- Front half of a powered locker door, the face that guests see and touch. Two per robot, 2,000 a year.
- Datum: middle of the leaf, on the joint with its rear half; x across, y up.
- The rear half is 318 x 246 with 13 mm corners. It is screwed on from behind at x -120, -10 and 100, y ±70, with 2.9 mm tapping screws.
- The door turns on an upright axis in the joint plane at x = 147, with shafts up to 10 across.
- Two hinge arms lie against the joint plane at y ±97. Each takes tapping screws at x 107 and 89, bears at x 133, and has an eye 14 across round the axis.
- One arm drives the door with up to 1.5 N m; the other only guides it.
- No fastener may show in front.

The face must be clean and everything behind it needs something to screw into, so this is an ABS moulding: a tray 10 mm deep with a 2.5 mm wall, drawn along its depth. The front edge is rounded to 5 mm for hands.

All screws come from behind into 6 mm bosses that end on the joint plane. Their pilot holes are blind and leave about 2 mm of plastic at the face.

The driving arm's 1.5 N m acts on two screws 18 mm apart: 1,500 / 18 = 83 N on each. A further boss at x = 133 supports the arm near the axis. Five ribs run across the leaf. The outer two pass through the arm bosses at y ±97 and lead that load across the leaf. Ribs are 1.2 to 1.5 mm thick, well under the wall, to limit sink marks.

Half-round notches, 11 mm across, in the top and bottom walls at x = 147 let the shafts through.

CAD program (build123d, mm):

```python
"""Door skin."""

from math import radians, tan
from build123d import *

DOOR_W, DOOR_H, DOOR_T, DOOR_R, DOOR_EDGE, DOOR_WALL = 318, 246, 20, 13, 5, 2.5
HINGE_X = 147
ARM_L = 36
ARM_PAD = 14
ARM_HOLES = (40, 58)
ARM_END = DOOR_H / 2 - 8
DOOR_SCREWS = [(x, z) for x in (-120, -10, 100) for z in (-70, 70)]
COLLAR_D = 10
SUB = Mode.SUBTRACT


def rod(at, along, d, length):
    return Solid.make_cylinder(d / 2, length, Plane(at, z_dir=along))


def peg(at, along, d, length, draft=1):
    """A boss or core pin that is d across at its start and widens by the draft."""
    return Solid.make_cone(d / 2, d / 2 + length * tan(radians(draft)), length, Plane(at, z_dir=along))


def pilot(at, along, depth):
    """A cored hole for a 2.9 mm tapping screw."""
    return peg(at, along, 2.35, depth, -0.6)


def prism(plane, points, length):
    with BuildPart() as part:
        with BuildSketch(plane):
            Polygon(*points, align=None)
        extrude(amount=length, dir=plane.z_dir)
    return part.part


def holes(plane, points, d, depth=12):
    """Holes in the part that is being built, reaching depth to both sides of the plane."""
    add([rod(plane.from_local_coords((*p, -depth)), plane.z_dir, d, 2 * depth) for p in points], mode=SUB)


def door_tray(side, inset=0):
    """One half of a leaf as a solid; side 1 is the front."""
    with BuildPart() as tray:
        with BuildSketch():
            RectangleRounded(DOOR_W - 2 * inset, DOOR_H - 2 * inset, DOOR_R - inset)
        extrude(amount=DOOR_T / 2 - inset, taper=1)
        fillet(tray.faces().sort_by(Axis.Z)[-1].edges(), DOOR_EDGE - inset)
        if side < 0:
            mirror(about=Plane.XY, mode=Mode.REPLACE)
    return tray.part


ARM_SCREWS, ARM_PADS = ([(HINGE_X - x, s * (ARM_END - ARM_L / 2)) for s in (-1, 1) for x in row] for row in (ARM_HOLES, [ARM_PAD]))

depth = DOOR_T / 2 - DOOR_WALL
with BuildPart() as skin:
    add(door_tray(1))
    add(door_tray(1, DOOR_WALL), mode=SUB)
    add([peg((*at, 0), (0, 0, 1), 6, depth + 0.5) for at in DOOR_SCREWS + ARM_SCREWS + ARM_PADS])
    for y in (ARM_L / 2 - ARM_END, -50, 0, 50, ARM_END - ARM_L / 2):  # ribs; the outer ones lead the hinge arms' load into the leaf
        add(prism(Plane.YZ.offset(-135), [(y - 0.6, 0.5), (y + 0.6, 0.5), (y + 0.75, depth + 0.5), (y - 0.75, depth + 0.5)], 270))
    add([pilot((*at, 0), (0, 0, 1), depth + 0.3) for at in DOOR_SCREWS + ARM_SCREWS + ARM_PADS], mode=SUB)
    holes(Plane.XZ, [(HINGE_X, 0)], COLLAR_D + 1, DOOR_H)

result = skin.part
```
